An air cylinder of 63 mm bore drives the linkage of a welding-fixture clamp. The rod joins its piston to the linkage's bolt. Distances run from the bolt's centre towards the piston.

- Bolt: 14.95 mm, crosswise. An 11.5 mm thick link turns on its middle and reaches about 14 mm towards the piston. Two outer links stand 26 mm apart.
- Cylinder head: its front face comes as near as 39 mm. Inside are a plain bush and a polyurethane lip seal, both 25 mm. The rod enters piston end first.
- Piston: front face at 172.1 mm, bore 14 mm and 13 long, with a 17 mm O-ring recess in front. Behind the bore, a space 30 mm across for its fixing ends at 214 mm.
- Load at 9 bar: 2.8 kN pushing, 2.4 kN pulling.
- Travel: 88 mm in at most 1 s.
- Surroundings: spatter and grinding dust.
- Yearly need: 1,500.

One end must straddle a link and the other must carry a piston, with a smooth sealing surface between. The rod is turned from C45 bar, slotted, ground and hard chromed, because dust would score a soft surface. The body is 24.92 mm, which leaves room for the chrome in the 25 mm bush.

The fork's slot is 11.8 mm wide, 0.3 more than the link. It ends 22 mm behind the bolt, clear of the link and 17 mm short of the head. Beside the 15 mm bolt hole, four strips of about 8 mm² take the pull: 2,400 / 32 = 75 MPa.

The piston sits on a 13.95 mm seat against a shoulder, which takes the push. An M12 thread for a lock nut takes the pull; its 9.5 mm relief sees 2,400 / 71 = 34 MPa, before tightening. A 3 mm taper ahead of the shoulder opens the seal's lip at assembly.

CAD program (build123d, mm):

```python
"""Piston rod."""

from math import acos, atan2, cos, degrees, dist, radians, sin, sqrt
from build123d import *

def polar(origin, radius, angle):
    return (origin[0] + radius * cos(radians(angle)), origin[1] + radius * sin(radians(angle)))


def heading(start, end):
    return degrees(atan2(end[1] - start[1], end[0] - start[0]))


PLAY = 0.05  # running fits
SIDE_PLAY = 0.3  # of the link in the fork's slot
THREAD_LEAD = 1.2
BASE_T = 12
PLATE_T = 11.5
LOW_HOLE, TIP_HOLE = (30.5, 72), (70.5, 112)
UPRIGHT_X = 1
BRACKET_X = 92
SIDE_LINK_L = 89
INNER_LINK_L = 57  # of the link in the fork, between its pivots
LEAN = 1  # degrees that the outer links lean with the clamp closed
OVER_CENTRE = 2  # degrees that B stands past the line from A through C
OPENING = 92
# Pivots, clamp closed: A outer links on the frame, B the rod's bolt, C the fork's link on the clamping arm, D that arm on the frame, T cylinder on the frame
A = (UPRIGHT_X + LOW_HOLE[0], BASE_T + LOW_HOLE[1])
D = (UPRIGHT_X + TIP_HOLE[0], BASE_T + TIP_HOLE[1])
T = (BRACKET_X + TIP_HOLE[0], D[1])
B = polar(A, SIDE_LINK_L, 90 + LEAN)
B_ALONG, B_ACROSS = polar((0, 0), SIDE_LINK_L, OVER_CENTRE)
C = polar(A, B_ALONG - sqrt(INNER_LINK_L**2 - B_ACROSS**2), 90 + LEAN - OVER_CENTRE)
SLOT_W = PLATE_T + SIDE_PLAY
PIVOT_D = 15
BORE = 63
BARREL_L = 128
HEAD_REAR = 20.5
CAP_Z = HEAD_REAR + BARREL_L
SPIGOT_L = 7
LEAD_IN = 2
BUMPER_PROUD = 2
ROD_D = 25
ROD_PLAY = 0.08
PISTON_L = 21
PISTON_BORE = 14
NUT_RECESS = 8
STUB_THREAD = 12
STUB_L = 32
RELIEF_D = 9.5
RELIEF_L = 3.5
SEAL_LEAD = 3  # taper that leads the rod through its seal
FORK_TIP, FORK_DEPTH, FORK_CHAMFER = 12.5, 22, 2
C_OPEN = polar(D, dist(D, C), heading(D, C) - OPENING)
SPAN_OPEN = dist(A, C_OPEN)
B_OPEN = polar(A, SIDE_LINK_L, heading(A, C_OPEN) - degrees(acos((SIDE_LINK_L**2 + SPAN_OPEN**2 - INNER_LINK_L**2) / (2 * SIDE_LINK_L * SPAN_OPEN))))
REACH = dist(B, T)
STROKE = REACH - dist(B_OPEN, T)
BUMPER_Z = CAP_Z - SPIGOT_L - BUMPER_PROUD
PISTON_Z = BUMPER_Z - PISTON_L - STROKE
ROD_L = REACH + PISTON_Z  # top bolt to piston shoulder
PISTON_SEAT = PISTON_L - NUT_RECESS
SEAT_END = ROD_L + PISTON_SEAT - 1.5
DOWN = (Align.CENTER, Align.CENTER, Align.MAX)


def turned(profile):
    """Revolves a list of (diameter, z) about z."""
    with BuildPart() as body:
        with BuildSketch(Plane.XZ):
            Polygon(*[(d / 2, z) for d, z in profile], align=None)
        revolve(axis=Axis.Z)
    return body.part


def groove(root_d, z, width, outer_d=BORE + 2):
    return turned([(root_d, z), (outer_d, z), (outer_d, z + width), (root_d, z + width)])


d, seat, end = ROD_D - ROD_PLAY, PISTON_BORE - PLAY, ROD_L + STUB_L
with BuildPart() as rod:
    add(turned([(0, -FORK_TIP), (d - 2 * FORK_CHAMFER, -FORK_TIP), (d, FORK_CHAMFER - FORK_TIP), (d, ROD_L - SEAL_LEAD), (d - 2, ROD_L),
                (seat, ROD_L), (seat, SEAT_END - LEAD_IN), (seat - 1, SEAT_END), (STUB_THREAD, SEAT_END),
                (STUB_THREAD, end - THREAD_LEAD), (STUB_THREAD - 2 * THREAD_LEAD, end), (0, end)]))
    add(groove(RELIEF_D, SEAT_END, RELIEF_L), mode=Mode.SUBTRACT)
    with Locations((0, 0, FORK_DEPTH)):
        Box(SLOT_W, 2 * ROD_D, FORK_DEPTH + FORK_TIP, align=DOWN, mode=Mode.SUBTRACT)
    with Locations(Plane.YZ):
        Hole(PIVOT_D / 2)

result = rod.part
```
